The pump and electrics of a crane-hung glass lifter need a lid that a service fitter can take off on site. The box's flat top runs from x = -177 to 117 and y = -184 to 184, measured from the box's centre; beyond x = 117 a control panel slopes away at 45 degrees. Under the lid, M5 nuts wait at x = -166 and 106, each at y = ±57.7 and ±173, and at x = -30, y = ±173; bending may leave them some tenths of a millimetre out of place. A nameplate of 90 x 130 mm sits at x = 33, y = 0, with 3.2 mm rivets at a pitch of 77 by 117 mm. Nothing heavier than a knock or a leaning hand loads the lid. Yearly need: 200.

A flat plate is enough, because the box has flanges all round for it to lie on. It is laser-cut from 1.5 mm DC01 and powder coated, with no bends to match to the box.

It covers the flat top exactly, 294 x 368 mm, and stops at the ridge so that the control panel stays clear. Corners have a 3 mm radius, so they don't catch gloves.

The ten screw holes are 6.6 mm for M5. That gives 0.8 mm of play all round for nuts whose places depend on several bends, while a 9.5 mm screw head still covers the hole. Four 3.3 mm holes take the nameplate's rivets. Powder about 0.07 mm thick closes them to some 3.16 mm, too tight for a 3.2 mm rivet, so they are cleared with a 3.3 mm drill after coating.

The model, in CadQuery:

```python
"""Cover."""

import cadquery as cq

TUBE = 60
CUP_X = 210
CROSS_Y, CROSS_L = 217, 2 * CUP_X - TUBE
SHEET = 1.5
BOX_PLAY = 3  # gap on each side between the box and the lifter's frame around it
BOX_X = CROSS_L / 2 - BOX_PLAY
BOX_Y = CROSS_Y - TUBE / 2 - BOX_PLAY
SLOPE = 60
RIDGE_X = BOX_X - SLOPE
COVER_XS, COVER_Y, COVER_R = (-166, -30, 106), 173, 3
COVER_SCREWS = [(x, k * COVER_Y / 3) for x in COVER_XS[::2] for k in (-3, -1, 1, 3)] + [(COVER_XS[1], s * COVER_Y) for s in (-1, 1)]
WIDE_M5 = 6.6  # where bends lie between the screws
NAMEPLATE_X = 33
RIVET_PITCH = (77, 117)
RIVET_HOLE = 3.3

cover = (
    cq.Workplane("XY")
    .center((RIDGE_X - BOX_X) / 2, 0)
    .rect(BOX_X + RIDGE_X, 2 * BOX_Y)
    .extrude(SHEET)
    .edges("|Z")
    .fillet(COVER_R)
)
cover = cover.cut(cq.Workplane("XY").pushPoints(COVER_SCREWS).circle(WIDE_M5 / 2).extrude(SHEET))
cover = cover.cut(
    cq.Workplane("XY")
    .center(NAMEPLATE_X, 0)
    .rarray(*RIVET_PITCH, 2, 2)
    .circle(RIVET_HOLE / 2)
    .extrude(SHEET)
)

result = cover
```
